A mixer's head orbits 2 mm off the motor's axis and would shake the machine off its place. This piece balances it and also keeps two bearings in their pocket. Datum: motor axis, and the top face of the rotating eccentric as z = 0; the throw points to +x; mm.

- Unbalance wanted: 350 g·mm toward -x, within 10, as near the top face as possible.
- Two M3 threads in the eccentric at (-8, ±8).
- Bearing outer rings, 19 across, centred at x = 2, end 0.2 below z = 0.
- A spindle up to 12 across stands at x = 2. It already carries a 50 long cross pin whose underside is at z 4, so this piece cannot be dropped on from above.
- Fixed posts begin 36 from the axis.
- Up to 4,200 rpm; 3,000 a year.

The cross pin decides the form: the weight must come in from the side, so it is a half ring, open toward the throw. Steel gives enough unbalance in the low space. A 3 mm sheet leaves 1 mm under the pin.

With an outer radius of 28.5 mm the piece weighs 29 g, and its centre of mass lies 12 mm from the axis: 29 x 12 = 350 g·mm. It stays 7.5 mm inside the fixed posts. At 4,200 rpm it pulls outward with 68 N, which two M3 screws hold.

The inner cut is 17 mm across, centred on the spindle. It clears the 12 mm spindle and covers the edge of the 19 mm rings by 1 mm, enough to retain them.

The outline is flat, so it is laser cut, then countersunk so that no screw head rises toward the pin. The open corners are rounded by 2 mm.

CAD program (OpenSCAD, mm):

```openscad
// Counterweight.

$fn = 192;

eps = 0.01;

THROW = 2;
WEIGHT_R = 28.5;
WEIGHT_T = 3;
WEIGHT_HOLE = 17;
WEIGHT_SCREWS = [[-8, -8], [-8, 8]];
SINK_D = 6.9;

module countersink() {
    translate([0, 0, 1.5 - SINK_D / 2])
        cylinder(h = SINK_D / 2 - 1.5 + eps, r1 = 1.5, r2 = SINK_D / 2 + eps);
}

module weight_outline() {
    difference() {
        offset(r = 2) offset(delta = -2)
            difference() {
                intersection() {
                    circle(r = WEIGHT_R);
                    translate([THROW - 2 * WEIGHT_R, -WEIGHT_R - 1])
                        square([2 * WEIGHT_R, 2 * WEIGHT_R + 2]);
                }
                translate([THROW, 0])
                    circle(d = WEIGHT_HOLE);
            }
        for (p = WEIGHT_SCREWS)
            translate(p)
                circle(r = 1.7);
    }
}

difference() {
    linear_extrude(height = WEIGHT_T)
        weight_outline();
    for (p = WEIGHT_SCREWS)
        translate([p[0], p[1], WEIGHT_T])
            countersink();
}
```
